Each drive wheel of an indoor robot sits on a sprung frame that rocks on a fixed steel pin. We need the bearing between frame and pin, one in each of the frame's two arms.

Measured along the pin from the middle of the frame:
- the arm's outer face is at 50, and the arm is 5 thick with a 14.0 bore;
- the wall that holds the pin begins at 54;
- the pin is 9.92 in diameter.

The bearing also has to keep the frame centred between the walls. The motion is slow rocking of ±3.6 degrees as the wheel follows the floor. Allow 300 N across the pin, sill knocks included, and 100 N along it. There is dust from the floor, and nobody will grease it regularly. Yearly need: 600.

Slow rocking through a few degrees suits a plain bearing; balls would stay in one spot and dent their track. Phosphor bronze runs well against a steel pin with little grease. It is turned from bar, with seat and bore in one chucking so that they share an axis.

The body is 14.05 in diameter, a 0.05 press in the arm, and 5 long to match it. The bore is 10.0 on a 9.92 pin. The 0.08 of play leaves room for the bore to close as the bush is pressed in.

A flange 20 across and 3.5 thick fills the 4 mm gap to the wall but for 0.5, and so centres the frame. It also lengthens the bore to 8.5: 300 / (10 x 8.5) = 3.5 MPa, which is low for bronze. A 0.4 chamfer on the body's end leads it into the arm.

CAD program (build123d, mm):

```python
"""Pivot bush. Z runs out along the pin towards the wall; Z = 0 is the arm's outer face, 50 from the middle of the frame."""

from build123d import *

HEAVY_T = 5
BRIDGE_IN = 54
PIN_D = 10
BUSH_D = 14
ARM_OUT = 50
ON_BASE = (Align.CENTER, Align.CENTER, Align.MIN)
HANGING = (Align.CENTER, Align.CENTER, Align.MAX)
BUSH_PRESS = 0.05
BUSH_FLANGE_D = 20
BUSH_FLANGE = BRIDGE_IN - ARM_OUT - 0.5


def rims(part, d):
    """The round edges of one diameter, from the lowest up."""
    return part.edges().filter_by(GeomType.CIRCLE).filter_by(lambda e: abs(2 * e.radius - d) < 1e-3).sort_by(Axis.Z)


with BuildPart() as part:
    Cylinder(BUSH_FLANGE_D / 2, BUSH_FLANGE, align=ON_BASE)
    Cylinder((BUSH_D + BUSH_PRESS) / 2, HEAVY_T, align=HANGING)
    Hole(PIN_D / 2)
    chamfer([rims(part, BUSH_D + BUSH_PRESS)[0], rims(part, PIN_D)[0]], 0.4)

result = part.part
```
